Three of these carry the heater's 25 A and the drum motor's 15 A through the wall of a dryer timer, and the line one carries both: 900,000 a year. Heights in mm from the outer face of the case floor, positive inward; widths from the centre line.

- Harness: standard receptacle for a 6.35 x 0.8 tab (IEC 61210), with a detent 4.3 from the tip. The tip lies at −10.5.
- Case floor: 2 thick, slot 9.05 x 1.0. Ribs inside grip 0.8 strip.
- Washer on the outer face: 0.8 thick, slot 9.05 x 0.9. The part must be locked against it permanently and withstand the receptacle being pushed on and pulled off.
- Inside: a spring blade is held flat on it by two 2 mm rivets, at heights 7.5 and 15.
- A case wall stands 5.6 from the centre line on one side.

A flat strip does every job here, so there are no bends. It is stamped from 0.8 mm brass C260, the thickness of the tab itself, and tinned for the power connection.

The inner part is 10.55 mm wide. Its lower edge sits on the floor on both sides of the slot and takes the pull as the receptacle comes off, and it still clears the nearby wall by 0.3 mm. The neck, 8.95 mm wide, fills the slot and passes through the washer. Its end is staked: the brass beside the tab spreads 0.7 mm outward on each side and locks over the washer, which bears on the floor's outer face and takes the push as the receptacle goes on.

Below that the tab narrows to 6.35 mm, with a chamfered tip and a 1.7 mm detent hole. Two 2.1 mm holes take the rivets, and the strip ends 3 mm above the upper one. Being symmetrical, it can go in either way round.

The model, in CadQuery:

```python
"""Power terminal."""

import cadquery as cq

WALL = 2
PLAY = 0.2
TAB_T, TAB_W, TAB_L, TAB_HOLE_D, TAB_HOLE_AT, TAB_CHAMFER = 0.8, 6.35, 8.2, 1.7, 4.3, 1
SHOULDER = 1.3
STAKE_L = 1.5
STAKE_OUT = 0.7
SEAT = 1
EDGE_R = 0.4
SLOT_PLAY = 0.1
TAB_OUT = TAB_T + STAKE_L + TAB_L
RIVET_D = 2
RIVET_HEIGHTS = (7.5, 15)
RIVET_EDGE = 3

neck = TAB_W + 2 * SHOULDER

# One side of a tab and its neck. Staking spreads the neck's shoulder over the washer.
half, under, tip = neck / 2, -TAB_T, -TAB_OUT
end = under - STAKE_L * SHOULDER / (SHOULDER + STAKE_OUT)
edge = half + SEAT - PLAY  # clears the case wall 5.6 from the centre line
side = [
    (TAB_W / 2 - TAB_CHAMFER, tip),
    (TAB_W / 2, tip + TAB_CHAMFER),
    (TAB_W / 2, end),
    (half + STAKE_OUT, end),
    (half + STAKE_OUT, under),
    (half, under),
    (half, WALL),
    (edge, WALL),
    (edge, RIVET_HEIGHTS[1] + RIVET_EDGE),
]

result = (
    cq.Workplane("XY")
    .polyline(side + [(-x, y) for x, y in reversed(side)])
    .close()
    .extrude(TAB_T)
    .edges("|Z")
    .filter(lambda e: e.Center().y < end + EDGE_R)
    .fillet(EDGE_R)
    .edges("|Z")
    .edges(">Y")
    .fillet(1)
    .faces(">Z")
    .workplane(origin=(0, 0, 0))
    .pushPoints([(0, tip + TAB_HOLE_AT)])
    .hole(TAB_HOLE_D)
    .faces(">Z")
    .workplane(origin=(0, 0, 0))
    .pushPoints([(0, up) for up in RIVET_HEIGHTS])
    .hole(RIVET_D + SLOT_PLAY)
)
```
